- Sits between a welding robot's steel tool flange and the torch's collision mount, and keeps a 350 A welding circuit out of the wrist's bearings.
- Flange, ISO 9409-1-40-4-M6: a face 50 across, a 25 H7 recess 6 deep with screw heads in its lower 3 mm, four M6 threads on a 40 circle at 45°, and a 6 mm dowel at radius 20 and 0° that stands 11 proud.
- Mount: an aluminium foot 92 across and 6 thick, with four 5.5 holes on an 80 circle at 0° and 90°, and two 4 mm dowels at ±28 on the 90° line, 5 proud.
- No metal may bridge the two.
- Load: up to 6 kg, centred 100 ahead of the flange, plus knocks until the mount trips.
- Hot air, spatter and fume. 20 a year.

If one screw passed through both sides, the insulation would be gone. So the plate has two separate sets: M6 screws hold it to the flange, and the mount is screwed into the plate itself.

Phenolic laminate insulates, stays stiff when warm and takes a thread. It is turned to 92 mm across and 16 thick, with a 24.96 mm spigot for the flange's recess. The thickness comes from the M6 heads. They sit on washers in 12.5 mm wells, with 7 mm of laminate beneath, and end 1.4 mm below the mount. That air gap is the smallest, so the wells must be clean at assembly.

Four M5 threads on the 80 circle use the full thickness and lie outside the flange's 50 mm face. The mount's dowels get blind holes 6 deep, which leave 10 mm of laminate behind them. The flange's dowel has a 6.1 mm hole and stops 5 mm short of the mount.

The spigot already centres the plate, and the mount has two dowels, so in holes of the dowels' own size scatter in their places would jam them. The hole for the flange's dowel and one of the mount's two therefore have 0.1 mm of play, at 6.1 and 4.1 mm. The mount's other hole stays at 4 mm and places it.

CAD program (build123d, mm):

```python
"""Insulator. Keeps the welding current out of the wrist."""

import math
from build123d import *

CLEAR = {3: 3.4, 4: 4.5, 5: 5.5, 6: 6.6, 8: 9, 10: 11, 12: 13.5, 16: 17.5, 20: 22}  # clearance holes, ISO 273
LEAD_IN = 0.5  # chamfer on bores and spigots
TOOL_PCD = 40
TOOL_RECESS = 25
INSULATOR_SEAT = 7  # under the washers of the flange screws
INSULATOR_D = 92
INSULATOR_T = 16
MOUNT_PCD = 80
PIN_D = 4
PIN_HOLE = 6
PIN_PLAY = 0.1  # where a spigot or a first dowel centres a part, its clocking dowel's hole is this much over
MOUNT_PINS = [(0, -28), (0, 28)]
UP = (Align.CENTER, Align.CENTER, Align.MIN)


def circle(d, n, start=0):
    return [polar(d / 2, start + 360 * k / n) for k in range(n)]


def polar(r, angle):
    return (r * math.cos(math.radians(angle)), r * math.sin(math.radians(angle)))


def holes(points, d, z0, z1, on=Location()):
    """Takes holes of diameter d out of the part being built, from z0 to z1 of that frame."""
    with Locations(*[on * Pos(x, y, min(z0, z1)) for x, y in points]):
        Cylinder(d / 2, abs(z1 - z0), align=UP, mode=Mode.SUBTRACT)


c, r, spigot = LEAD_IN, INSULATOR_D / 2, TOOL_RECESS / 2 - 0.02
with BuildPart() as plate:
    with BuildSketch(Plane.XZ):
        Polygon((0, -2.5), (spigot - c, -2.5), (spigot, c - 2.5), (spigot, 0), (r - 2, 0), (r, 2), (r, INSULATOR_T), (0, INSULATOR_T), align=None)
    revolve(axis=Axis.Z)
    holes(circle(TOOL_PCD, 4, 45), CLEAR[6], 0, INSULATOR_T)
    holes(circle(TOOL_PCD, 4, 45), 12.5, INSULATOR_SEAT, INSULATOR_T)
    holes(circle(MOUNT_PCD, 4), 5, 0, INSULATOR_T)
    holes([(TOOL_PCD / 2, 0)], 6 + PIN_PLAY, 0, INSULATOR_T)
    holes(MOUNT_PINS[:1], PIN_D, INSULATOR_T, INSULATOR_T - PIN_HOLE)  # blind, so that no steel bridges the plate
    holes(MOUNT_PINS[1:], PIN_D + PIN_PLAY, INSULATOR_T, INSULATOR_T - PIN_HOLE)

result = plate.part
```
